A signal lamp of 0.1 kg has to stand behind the equipment deck on a robot's forearm, where people can see it past the heat shield. Measured from the deck's rear edge and top face, the lamp's axis is 202 mm back and its seat 58 mm up; it has an M20 thread, 14 mm long, for a nut from below, and a 40 mm foot. The deck offers two M5 threads in line, 10 and 32 mm ahead of its edge. Just behind the edge the shield's rear wall leaves a slot only 10 mm high above the deck. The arm stops hard and stands beside a drop hammer. Plan for 300 a year.

The slot under the shield allows only something flat, so this is a 44 mm wide strip of 5 mm S355, laser-cut, bent and painted. It passes the slot with 5 mm to spare.

Two opposite 90° bends then lift the shelf to the lamp's height. The shelf has a 20.5 mm hole, with 11.7 mm of metal left on either side, and rounded outer corners.

The strip hangs over the deck's edge, and shocks bend it there. Its own weight and the lamp give about 0.7 N m for each g, and 44 x 5² / 6 = 183 mm³ makes that 4 MPa. Even 50 g stays near 200 MPa, well below the steel's 355. Two 5.5 mm holes in line hold the foot.

The part in build123d (millimetres):

```python
"""Lamp bracket, in the forearm's coordinates: y points forward and z up.

The deck's rear edge is at y = -148 and its top face at z = 387; the lamp and both threads are at x = -92.
"""

import math
from collections import namedtuple
from build123d import *

X, Y, Z = Vector(1, 0, 0), Vector(0, 1, 0), Vector(0, 0, 1)


def facing(way, x=0, y=0, z=0, across=None):
    """A plane through a point that looks the given way."""
    return Plane((x, y, z), across or (Y if abs(way.X) > 0.99 else X), way)


def polar(r, angle):
    return r * math.cos(math.radians(angle)), r * math.sin(math.radians(angle))


def spots(on, *points):
    """Planes parallel to a face, one at each point on it."""
    return [Plane(on.from_local_coords(p), on.x_dir, on.z_dir) for p in points]


Seat = namedtuple("Seat", "on d depth above fit", defaults=(0, 8, False))
Spigot = namedtuple("Spigot", "on d outer depth fit", defaults=(False,))
Pocket = namedtuple("Pocket", "on outline depth above", defaults=(0, 8))
Groove = namedtuple("Groove", "on outline")
Track = namedtuple("Track", "on r width half depth")  # an arc of so many degrees either side of the face's x axis
Vee = namedtuple("Vee", "on angle depth length")  # along the face's x axis
ClipGroove = namedtuple("ClipGroove", "on clip")  # "on" is the flank that the circlip lies against
Mouth = namedtuple("Mouth", "on d")  # the lead-in of a bore that is cut from its other end
Spot = namedtuple("Spot", "at d above", defaults=(8,))
Drill = namedtuple("Drill", "at d depth ream point", defaults=(False, 140))
Screws = namedtuple("Screws", "at m length grip kind", defaults=("ISO4762",))
Panel = namedtuple("Panel", "outline holes folds", defaults=((), ()))
Fold = namedtuple("Fold", "start end angle panel")
Sheet = namedtuple("Sheet", "on t panel")
PITCH = {3: 0.5, 4: 0.7, 5: 0.8, 6: 1, 8: 1.25, 10: 1.5, 12: 1.75, 16: 2, 20: 2.5}
CLEAR = {3: 3.4, 4: 4.5, 5: 5.5, 6: 6.6, 8: 9, 10: 11, 12: 13.5, 16: 17.5, 20: 22}
STOCK = 3  # machining stock on castings
LEAD_IN = 0.5
GROOVE_W = 3
GROOVE_DEEP = 1.5
BEND = 1.5  # inside bend radius, in sheet thicknesses


def clearance(s):
    return Drill(s.at, CLEAR[s.m], s.grip + 1)


def oblong(x0, x1, y0, y1, r=None):
    return [(x, y, r) if r else (x, y) for x, y in ((x0, y0), (x1, y0), (x1, y1), (x0, y1))]


DECK_Z = 382
DECK_T = 5
LAMP_X, LAMP_STRIP, LAMP_REACH, LAMP_RISE, LAMP_T = -92, 44, -304, 33, 5
LAMP_BRACKET = Sheet(facing(Z, x=LAMP_X, z=DECK_Z + DECK_T), LAMP_T, Panel(oblong(-LAMP_STRIP / 2, LAMP_STRIP / 2, LAMP_REACH, -106), folds=[
    Fold((LAMP_STRIP / 2, LAMP_REACH), (-LAMP_STRIP / 2, LAMP_REACH), 90, Panel(oblong(0, LAMP_STRIP, 0, LAMP_RISE), folds=[
        Fold((0, LAMP_RISE), (LAMP_STRIP, LAMP_RISE), -90, Panel([(0, 0), (LAMP_STRIP, 0), (LAMP_STRIP, 48, 8), (0, 48, 8)], [(LAMP_STRIP / 2, 26, 20.5)]))]))]))
LAMP_SCREWS = Screws(spots(LAMP_BRACKET.on.offset(LAMP_T), (0, -138), (0, -116)), 5, 10, LAMP_T)


def shape(outline):
    """A flat face: a circle (x, y, d), two circles with their tangents, or a list of corners (x, y) or (x, y, rounding)."""
    with BuildSketch(mode=Mode.PRIVATE) as flat:
        if isinstance(outline, list):
            turn = sum(a[0] * b[1] - a[1] * b[0] for a, b in zip(outline, [*outline[1:], outline[0]]))
            Polygon(*[c[:2] for c in outline][:: 1 if turn > 0 else -1], align=None)
            for x, y, *rounding in outline:
                if rounding:
                    fillet(flat.vertices().sort_by_distance((x, y, 0))[0], rounding[0])
        elif len(outline) == 3:
            with Locations(outline[:2]):
                Circle(outline[2] / 2)
        else:
            (x0, y, d0), (x1, _, d1) = outline
            angle = math.degrees(math.acos((d0 - d1) / 2 / (x1 - x0)))
            (u0, v0), (u1, v1) = polar(d0 / 2, angle), polar(d1 / 2, angle)
            with BuildLine():
                Line((x0 + u0, y - v0), (x1 + u1, y - v1))
                ThreePointArc((x1 + u1, y - v1), (x1 + d1 / 2, y), (x1 + u1, y + v1))
                Line((x1 + u1, y + v1), (x0 + u0, y + v0))
                ThreePointArc((x0 + u0, y + v0), (x0 - d0 / 2, y), (x0 + u0, y - v0))
            make_face()
    return flat.sketch.face()


def turned(outline, on=Plane.XY):
    """A body turned about the plane's normal, from corners (radius, height)."""
    return on * Solid.revolve(Plane.XZ * shape(outline), 360, Axis.Z)


def prism(outline, on, length, taper=0):
    """An outline drawn out along the plane's normal."""
    if taper:
        return Solid.extrude_taper(on * shape(outline), on.z_dir * length, taper)
    return Solid.extrude(on * shape(outline), on.z_dir * length)


def rod(on, d, start, end):
    return Solid.make_cylinder(d / 2, end - start, on.offset(start))


def arc_bar(on, inner, outer, half, start, end):
    """A piece of a ring, so many degrees either side of the plane's x axis."""
    return on * (Rot(0, 0, -half) * Solid.revolve(Plane.XZ * shape(oblong(inner, outer, start, end)), 2 * half, Axis.Z))


def tap_drill(cut):
    """Diameter and depth of the hole that is drilled for a thread."""
    pitch = cut.pitch or PITCH[cut.m]
    return round(cut.m - pitch + 0.01, 1), cut.depth + 3 * pitch


def drilled(d, depth, point=140):
    return [(d / 2, -depth), (0, -depth - d / 2 / math.tan(math.radians(point / 2)))]


def removed(cut):
    """The metal that one machined feature takes away."""
    if isinstance(cut, Seat):
        r = cut.d / 2
        mouth = [(r + LEAD_IN, cut.above), (r + LEAD_IN, 0), (r, -LEAD_IN)] if cut.fit else [(r, cut.above)]
        return [turned([(0, cut.above), *mouth, (r, -cut.depth), (0, -cut.depth)], cut.on)]
    if isinstance(cut, Spigot):
        r, over = cut.d / 2, STOCK + 1
        tip = [(r - LEAD_IN, over), (r - LEAD_IN, 0), (r, -LEAD_IN)] if cut.fit else [(r, over)]
        return [turned([*tip, (r, -cut.depth), (cut.outer / 2, -cut.depth), (cut.outer / 2, over)], cut.on)]
    if isinstance(cut, Pocket):
        return [prism(cut.outline, cut.on.offset(-cut.depth), cut.depth + cut.above)]
    if isinstance(cut, Groove):
        way = shape(cut.outline).outer_wire()
        return [Solid.extrude(cut.on.offset(1) * Face(way.offset_2d(GROOVE_W / 2), [way.offset_2d(-GROOVE_W / 2)]), cut.on.z_dir * (-1 - GROOVE_DEEP))]
    if isinstance(cut, Track):
        return [arc_bar(cut.on, cut.r - cut.width / 2, cut.r + cut.width / 2, cut.half, -cut.depth, STOCK + 1)]
    if isinstance(cut, Vee):
        half = (cut.depth + 1) * math.tan(math.radians(cut.angle / 2))
        return [cut.on * prism([(-half, 1), (0, -cut.depth), (half, 1)], facing(X, x=-cut.length / 2), cut.length)]
    if isinstance(cut, ClipGroove):
        return [turned(oblong(cut.clip.groove / 2, cut.clip.d - cut.clip.groove / 2, 0, cut.clip.slot), cut.on)]
    if isinstance(cut, Mouth):
        return [turned([(0, 0), (cut.d / 2 + LEAD_IN, 0), (cut.d / 2 - LEAD_IN, -2 * LEAD_IN), (0, -2 * LEAD_IN)], cut.on)]
    if isinstance(cut, Spot):
        return [rod(p, cut.d, 0, cut.above) for p in cut.at]
    if isinstance(cut, Drill):
        if cut.d > 25:  # bored, with a flat floor
            return [rod(p, cut.d, -cut.depth, 1) for p in cut.at]
        return [turned([(0, 1), (cut.d / 2, 1), *drilled(cut.d, cut.depth, cut.point)], p) for p in cut.at]
    core, depth = tap_drill(cut)
    return [turned([(0, 1), (cut.m / 2, 1), (cut.m / 2, -cut.depth), (core / 2, -cut.depth), *drilled(core, depth)], p) for p in cut.at]


def machine(cuts):
    """Cuts machined features from the part that is being built."""
    for cut in cuts:
        add(removed(cut), mode=Mode.SUBTRACT, clean=False)


def panel_face(panel):
    with BuildSketch(mode=Mode.PRIVATE) as flat:
        add(shape(panel.outline))
        for hole in panel.holes:
            add(shape(hole), mode=Mode.SUBTRACT)
    return flat.sketch.faces().sort_by(SortBy.AREA)[-1]


def fold_line(fold):
    """A frame on a fold's edge: x along it, y pointing off the panel."""
    (x0, y0), (x1, y1) = fold.start, fold.end
    return Pos(x0, y0) * Rot(0, 0, math.degrees(math.atan2(y1 - y0, x1 - x0)))


def leaves(panel, t, where):
    """The flat panels and the bends of a folded sheet."""
    out = [where * Solid.extrude(panel_face(panel), (0, 0, t))]
    for fold in panel.folds:
        edge, h = where * fold_line(fold), t * (1 + BEND) if fold.angle > 0 else -t * BEND
        cut_edge = Plane.XZ * shape(oblong(0, math.dist(fold.start, fold.end), 0, t))
        out.append(edge * Solid.revolve(cut_edge, abs(fold.angle), Axis((0, 0, h), X * fold.angle)))
        out += leaves(fold.panel, t, edge * Pos(0, 0, h) * Rot(fold.angle, 0, 0) * Pos(0, 0, -h))
    return out


sheet = LAMP_BRACKET
cuts = [clearance(LAMP_SCREWS)]

with BuildPart() as part:
    add(leaves(sheet.panel, sheet.t, sheet.on.location))
    machine(cuts)

result = part.part
```
